In a robot's wrist head, leads and an air hose pass close to a pair of bevel gears and must be kept out of them. Take the wheel's upright axis as z, with x forward. The wheel is 50 mm across and its teeth end below z = 2.5. The pinion lies along x at z = 15, from x = -17.5 back to -39, with a tip radius of 19.2 mm, and turns at up to 4,000 rpm. The head's room is 80 mm wide, from x = -40 to 34, with its floor at z = -14.5 and two M4 threads there at (-32, ±31). Its flat lid, put on afterwards, slopes down toward the front: the underside is at z = 56.8 at x = -40, and at z = -4.5 at x = 34. The leads in the room are 3 mm thick or more, the hose 4. An air elbow already stands in from the +y wall to y = 22.7, near x = -8. The guard goes in last, from above. It must also stop an 8 mm spindle with a 1 mm flat, on the z axis up to z = 6.5, from turning. Forty a year.

One piece has to cover a flat wheel and a round pinion, so it is a deck with a hood grown out of it. Printing in PA12 powder gives that shape without a mould, which forty a year would not repay.

The deck is 1.5 thick, with its underside at z = 3.5, so it clears the wheel by at least 1. The hood follows the pinion with about 1 of air. It is round above the pinion's axis and straight below, so it drops over the pinion from above.

Two posts, 9 across and 18 long, reach down to the floor and take M4 × 25 screws. On the +y side the deck stops at y = 21 from x = -27 to -1, or it would catch the air elbow on its way down. Behind this notch it widens again to reach the post, and goes on to y = 39: an edge at 36, just round the post, would leave 4 to the wall, where a 3 mm lead could drop under the deck.

The wheel reaches 25 from its axis. A deck that ended at x = 16 would leave teeth bare for 9 in front, and the lid stands 4 off such an edge, so a 3 mm lead could slip through onto them. The front edge therefore lies at x = 21, which leaves 1 under the lid, too little for a lead to reach the last 4 of the teeth. An edge at y = 21 all along would leave them bare for 4 at the side, so ahead of x = -1, where the deck passes the elbow by 1.7, it reaches out to y = 39.

That still leaves teeth bare under the elbow, from x = -1 back to about -13, and the elbow hangs 3.7 above the deck's top, so a 3 mm lead could get in there too. The deck cannot drop past the elbow, so a separate strip, also printed, closes this notch: 1.5 thick, from x = -28 to 12 and from y = 22.5 to 39. It slides in from the front once the guard is down, and lies on the deck with 2.2 left under the elbow. Its rear end rests on the deck for 1, so that a lead can't press it down, and stops 0.5 short of the head of the post's screw. An M3 × 10 screw holds it, in a tapped boss under the deck at (6, 33), 8 across and 4.5 clear of the wheel.

A hole of 8.4 with a flat holds the spindle, with play enough not to load it sideways.

The part in CadQuery (millimetres):

```python
"""Gear guard."""

from math import sqrt
import cadquery as cq

CLEARANCE = {2.5: 2.9, 3: 3.4, 4: 4.5, 5: 5.5, 6: 6.6, 8: 9, 10: 11, 12: 13.5, 16: 17.5}

BEND_SEAT, BEND_UNIT_DEPTH = -44, 28.5
BEVEL_APEX = 15
PINION_BACK = 39
HEAD_FLOOR = BEND_SEAT + BEND_UNIT_DEPTH + 1
HEAD_ROOM_Y = 40
GUARD_Z, GUARD_T, GUARD_SCREWS = 3.5, 1.5, [(-32, -31), (-32, 31)]  # shuts the bevels off from leads and hose
STRIP_SCREW, STRIP_BOSS = (6, 33), 8  # M3; the boss is as high as it is wide
SLIP_SPINDLE = 8


def pinion_hood(wall, end):
    """Round above the pinion's axis and straight below it, so that it drops over the pinion."""
    side = [(wall - 16.5, 15.25 + wall), (wall / 2 - 22, 20.25 + wall), (-end, 20.25 + wall)]
    plan = cq.Workplane("XY", origin=(0, 0, BEVEL_APEX))
    crown = plan.polyline([(side[0][0], 0), *side, (-end, 0)]).close().revolve(360, (0, 0, 0), (1, 0, 0))
    skirt = plan.polyline([*side, *((x, -y) for x, y in reversed(side))]).close().extrude(-BEVEL_APEX)
    return crown.union(skirt)


def pillars(z0, z1, points, d):
    return cq.Workplane("XY", origin=(0, 0, z0)).pushPoints(points).circle(d / 2).extrude(z1 - z0)


def flatted_bore(shaft, flat, z0, z1):
    """A bore for a shaft whose flat, toward +x, is so deep."""
    r = shaft / 2
    x = r - flat
    y = sqrt(r**2 - x**2)
    return (
        cq.Workplane("XY", origin=(0, 0, z0))
        .moveTo(x, -y)
        .lineTo(x, y)
        .threePointArc((-r, 0), (x, -y))
        .close()
        .extrude(z1 - z0)
    )


def make_gear_guard():
    """A deck over the bevel wheel and a hood over the pinion; it holds the slip ring's spindle by its flat."""
    rear, side, notch = PINION_BACK + 0.5, HEAD_ROOM_Y - 1, GUARD_SCREWS[1][0] + 5  # the notch lets the deck drop past the air elbow
    top = GUARD_Z + GUARD_T
    above_deck = cq.Workplane("XY", origin=(0, 0, GUARD_Z)).box(200, 200, 100, centered=(True, True, False))
    deck = (
        cq.Workplane("XY", origin=(0, 0, GUARD_Z))
        .polyline([(-rear, -side), (21, -side), (21, side), (-1, side), (-1, 21), (notch, 21), (notch, side), (-rear, side)])
        .close()
        .extrude(GUARD_T)
        .edges("|Z and <X")
        .fillet(8)
        .edges("|Z and >X")
        .fillet(3)
    )
    return (
        pinion_hood(GUARD_T, rear)
        .intersect(above_deck)
        .union(deck)
        .cut(pinion_hood(0, rear + 1))
        .union(pillars(HEAD_FLOOR, GUARD_Z, GUARD_SCREWS, 9))
        .cut(pillars(HEAD_FLOOR, top, GUARD_SCREWS, CLEARANCE[4]))
        .union(pillars(GUARD_Z - STRIP_BOSS, GUARD_Z, [STRIP_SCREW], STRIP_BOSS))
        .cut(pillars(GUARD_Z - STRIP_BOSS, top, [STRIP_SCREW], 2.5))  # tapped M3
        .cut(flatted_bore(SLIP_SPINDLE + 0.4, 1, GUARD_Z, top))
    )


result = make_gear_guard()
```
